Each eye of a toy robot is a window with a picture behind it, and the child turns the eyes to choose one of four. This part carries the four pictures of one eye. Positions are along the turning axis, from the head's middle.

- Shaft: a flat bar of 9 x 4 mm with 0.8 mm corners, which must turn the part without slip. A shoulder on it ends at about 13 mm. A spring stops the shaft at every quarter turn, with the bar's flat sides at 45 degrees to the window's middle.
- The ear's hub, on the same bar, begins at 41.2 mm.
- Window: centred at 23.7 mm, about 20 mm wide and 24 high. Only one picture may show.
- The mask in front leaves a round hollow of 27 mm radius, from 11 to 37.7 mm.
- Pictures are printed on; the ground is white.
- The load is only the turning effort of a child's hand.
- Two a toy, 120,000 a year.

A picture must fill the window while its neighbours stay hidden. On a drum of 26 mm radius the 24 mm window shows about 55 degrees, and each picture has 90, so there is margin for print position. The pictures are centred at 45 degrees to the bore's flat sides, as the bar stands where the spring stops it; centred on the flats, two halves would show. The right eye's drum is the same moulding turned end for end, so its pictures are printed the other way up and in the reverse order round the rim; otherwise the two eyes would not match as they turn. The radius leaves 1 mm to the mask. The rim runs from 13.2 to 37 mm and covers the window's width.

The drum is a cup in white ABS, so the ground needs no paint. Rim and end wall are 2.2 mm, and the open side faces the ear. It draws along its axis; the rim widens by 0.3 mm in radius toward the open end, too little to disturb the printing. The gate sits on that open edge, out of sight.

A flat bore takes the bar, with 0.12 mm of play a side at the end wall, widening to 0.4 mm at the ear's end as draft. The hub round it runs on to 41 mm, 0.2 mm short of the ear's hub, so shoulder and ear hold the drum in place without screw or clip.

The model, in FreeCAD:

```python
"""Eye drum."""

import math
import FreeCAD as App
import Part
from FreeCAD import Vector

DRUM_R, DRUM_X, DRUM_WALL, DRUM_HUB_X = 26, (13.2, 37), 2.2, 41
BAR_W = 9
BAR_T = 4


def rib(grow, root, tip):
    """A rib that has its outline at the tip and thickens toward the root."""
    thicker = abs(root - tip) * math.tan(math.radians(0.6))
    return Part.makeLoft([bar_outline(grow + thicker, root), bar_outline(grow, tip)], True, True)


def turned(corner_r, start, rim_r, end, r=1):
    """A body of revolution along x, with a rounded corner at its start."""
    corner, rim = Vector(start, corner_r, 0), Vector(end, rim_r, 0)
    side = (rim - corner).normalize()
    cut = r * math.tan(math.atan2(side.x, side.y) / 2)
    centre = Vector(start + r, corner_r - cut, 0)
    a = Vector(start, corner_r - cut, 0)
    middle = centre + (corner - centre).normalize() * r
    b = corner + side * cut
    foot, top = Vector(start, 0, 0), Vector(end, 0, 0)
    profile = Part.Wire([
        Part.LineSegment(foot, a).toShape(),
        Part.Arc(a, middle, b).toShape(),
        Part.LineSegment(b, rim).toShape(),
        Part.LineSegment(rim, top).toShape(),
        Part.LineSegment(top, foot).toShape(),
    ])
    return Part.Face(profile).revolve(Vector(0, 0, 0), Vector(1, 0, 0), 360)


def bar_outline(grow, x):
    """The eye shaft's section, grown for a socket or for the hub round it."""
    r = 0.8 + grow
    u, v = BAR_T / 2 - 0.8, BAR_W / 2 - 0.8
    arcs = []
    for k, (y, z) in enumerate(((u, v), (-u, v), (-u, -v), (u, -v))):
        angles = [math.radians(90 * k + turn) for turn in (0, 45, 90)]
        arcs.append(Part.Arc(*[Vector(x, y + r * math.cos(a), z + r * math.sin(a)) for a in angles]))
    edges = []
    for before, arc in zip(arcs[-1:] + arcs, arcs):
        edges += [Part.LineSegment(before.EndPoint, arc.StartPoint).toShape(), arc.toShape()]
    return Part.Wire(edges)


def drum_skin():
    """The left drum, along x; its rim carries the four printed eyes."""
    return turned(DRUM_R - 0.3, DRUM_X[0], DRUM_R, DRUM_X[1])


web = DRUM_X[0] + DRUM_WALL
drum = drum_skin()
drum = drum.cut(turned(DRUM_R - 0.3 - DRUM_WALL, web, DRUM_R - DRUM_WALL + 0.1, DRUM_X[1]))
drum = drum.fuse(rib(1.7, web, DRUM_HUB_X)).removeSplitter()
drum = drum.cut(rib(0.12, DRUM_HUB_X, DRUM_X[0]))

result = drum.removeSplitter()
Part.show(result)
```
